Under a crawler's roof, a screw-driven ram turns the lift shaft through a lever. This frame guides the ram and holds the screw.

Datum: shaft axis; x aft, z up.

- Roof underside z = 34; front wall x = -23; side walls 33 mm out as far as x = 18, corner radius 8.5.
- Roof screws: four M4 at x = -6 and 26, y = ±28. They pass a wet wall.
- Ram: 16 mm, 46 long, axis z = 22.5; front end travels x = 1 to 24.
- Lever: 16 wide, reaching 30.5 from the shaft, swinging 27.5 degrees either side of upright. Its hub and a potentiometer's case reach z = 10.5; the potentiometer's foot (M3 at x = 15, y = 16) seats at z = 11.
- Screw: 8 mm; collar between thrust bearings of 19 mm, x = 76 to 95. The collar's set screw needs access at x = 85.5.
- Motor flange at x = 95.1: two M3, y = ±15.
- Pull: 800 N forward.
- 200 yearly.

The 800 N should not hang on the roof screws. It acts forward, so I run the frame's two arms up to the front wall and let them push there. Between them a 17 mm slot lets the lever swing, with 0.5 mm at each side.

The frame is one block of 6061, 23 mm high, milled so that the guide and the bearing seat share an axis. It is 65 mm wide between the side walls and narrows to 38 mm behind. Its underside clears lever hub and potentiometer case by 0.5 mm, and the potentiometer's foot seats on it.

The ram's bore is reamed for about 51 mm. With the ram fully forward, 27 mm of it is still guided. A 4 mm wall parts this bore from the thrust bearings and takes the pull: 800 N over π × 16 × 4 mm² is 4 MPa in shear. Above and below the bearings 2 mm remains.

Recesses for O-rings surround the four roof screws. A hole from below reaches the collar's set screw and lets grease in.

The model, in build123d:

```python
"""Lift frame. Hangs under the roof and carries ram, lead screw, motor and potentiometer; its two arms take the ram's pull to the cover's front wall.
Here x counts from the hull's middle and z from the wheel axles; the lift shaft's axis lies at x = -28, z = 48."""

from build123d import *

PITCH = {1.6: 0.35, 2: 0.4, 2.5: 0.45, 3: 0.5, 4: 0.7, 5: 0.8, 6: 1, 8: 1.25}
CLEARANCE = {1.6: 1.8, 2: 2.4, 2.5: 2.9, 3: 3.4, 4: 4.5, 5: 5.5, 6: 6.6, 8: 9}
SEAT = 0.01  # off the seat of a bearing that has a shoulder on one side only
REAMED, REAMER_ROOM = 0.2, 0.6  # what a reamer takes, and how far its drill goes on in a blind seat
FLOAT = 0.2  # end float of a shaft between its shoulders
SCREW_RECESS = (2.4, 0.8)
BAY_R = 8.5
ROOF_Z = 86
STEP_X = -55
COVER_WALL = 4
LIFT_X = -28
LIFT_Z = 48
RAM_RISE = 22.5
RAM_D = 16
RAM_BORE = 8.5
SCREW_COLLAR = (16, 5)
THRUST_BEARING = (8, 19, 7)
FRAME_W, FRAME_NOSE, FRAME_BOTTOM, FRAME_WINDOW, FRAME_SHOULDER, GUIDE_X, THRUST_WALL = 65, 38, 59, 17, 8, (-8, 44), 4
ROOF_SCREW_X, ROOF_SCREW_Y = (-34, -2), 28
FLANGE_SCREW_Y = 15
POT_Y = 16
POT_SCREW_X = 15
CELL_R = 4.2


def facing(normal, at=0):
    """The plane square to a side of a piece, with that coordinate: (x, y) on top, (x, z) on the flanks, (y, z) on the ends.
    One of the two runs backward on -Z, +Y and -X."""
    x_dir, z_dir = {"+Z": ((1, 0, 0), (0, 0, 1)), "-Z": ((1, 0, 0), (0, 0, -1)), "-Y": ((1, 0, 0), (0, -1, 0)), "+Y": ((1, 0, 0), (0, 1, 0)),
                    "+X": ((0, 1, 0), (1, 0, 0)), "-X": ((0, -1, 0), (-1, 0, 0))}[normal]
    return Plane([abs(c) * at for c in z_dir], x_dir, z_dir)


ROOF_SCREWS = [(x, s * ROOF_SCREW_Y) for x in ROOF_SCREW_X for s in (-1, 1)]
CEILING = ROOF_Z - COVER_WALL
RAM_Z = LIFT_Z + RAM_RISE
COLLAR_X = GUIDE_X[1] + THRUST_WALL + THRUST_BEARING[2]
SCREW_BACK = SCREW_COLLAR[1] + THRUST_BEARING[2]
FRAME_BACK = COLLAR_X + SCREW_BACK + FLOAT / 2
DOWN = (Align.CENTER, Align.CENTER, Align.MAX)


def panel(plane, u, v, radius):
    """A rectangle with round corners between the limits u and v; a single number is a width about the middle."""
    (u0, u1), (v0, v1) = ((-w / 2, w / 2) if isinstance(w, (int, float)) else w for w in (u, v))
    with BuildSketch(plane) as sketch:
        with Locations(((u0 + u1) / 2, (v0 + v1) / 2)):
            RectangleRounded(u1 - u0, v1 - v0, radius)
    return sketch.sketch


def holes(plane, points, d, depth, lead=0):
    """Holes into the face that the plane looks out of, with a lead-in chamfer."""
    with Locations(plane):
        with Locations(*points):
            Cylinder(d / 2, depth, align=DOWN, mode=Mode.SUBTRACT)
            if lead:
                Cone(d / 2, d / 2 + lead, lead, align=DOWN, mode=Mode.SUBTRACT)


def tapped(plane, points, d, depth):
    """Blind threads, with the tap drill running on below them."""
    holes(plane, points, d, depth)
    holes(plane, points, round(d - PITCH[d] + 0.001, 1) if d > 2.5 else d - PITCH[d], depth + 1.7 * PITCH[d])


def ring_recess(plane, points, bore):
    holes(plane, points, bore + SCREW_RECESS[0], SCREW_RECESS[1])


under, back, high, front = facing("+Z", FRAME_BOTTOM), facing("+X", FRAME_BACK), CEILING - FRAME_BOTTOM, STEP_X + COVER_WALL
with BuildPart() as frame:
    with BuildSketch(under) as plan:
        add(panel(Plane.XY, (front, FRAME_SHOULDER), FRAME_W, BAY_R))
        with Locations((FRAME_BACK, 0)):
            Rectangle(FRAME_BACK - front, FRAME_NOSE, align=(Align.MAX, Align.CENTER))
        fillet([v for v in plan.vertices() if abs(v.X - FRAME_SHOULDER) + abs(abs(v.Y) - FRAME_NOSE / 2) < 0.01], CELL_R)
        add(panel(Plane.XY, (2 * front, GUIDE_X[0]), FRAME_WINDOW, CELL_R), mode=Mode.SUBTRACT)
    extrude(amount=high)
    mouth, guide = facing("-X", GUIDE_X[0] - CELL_R), GUIDE_X[1] - GUIDE_X[0] + CELL_R
    holes(mouth, [(0, RAM_Z)], RAM_D, guide - REAMER_ROOM)
    holes(mouth, [(0, RAM_Z)], RAM_D - REAMED, guide)
    holes(back, [(0, RAM_Z)], THRUST_BEARING[1] - SEAT, FRAME_BACK - GUIDE_X[1] - THRUST_WALL, 0.3)
    holes(back, [(0, RAM_Z)], RAM_BORE, FRAME_BACK - GUIDE_X[1])
    tapped(back, [(s * FLANGE_SCREW_Y, RAM_Z) for s in (-1, 1)], 3, 7)
    tapped(facing("+Z", CEILING), ROOF_SCREWS, 4, 9.1)
    ring_recess(facing("+Z", CEILING), ROOF_SCREWS, 5)
    tapped(facing("-Z", FRAME_BOTTOM), [(LIFT_X + POT_SCREW_X, -POT_Y)], 3, 5)
    holes(facing("-Z", FRAME_BOTTOM), [(COLLAR_X + SCREW_COLLAR[1] / 2, 0)], CLEARANCE[4], RAM_Z - FRAME_BOTTOM)  # for the collar's set screw and for grease

result = frame.part
```
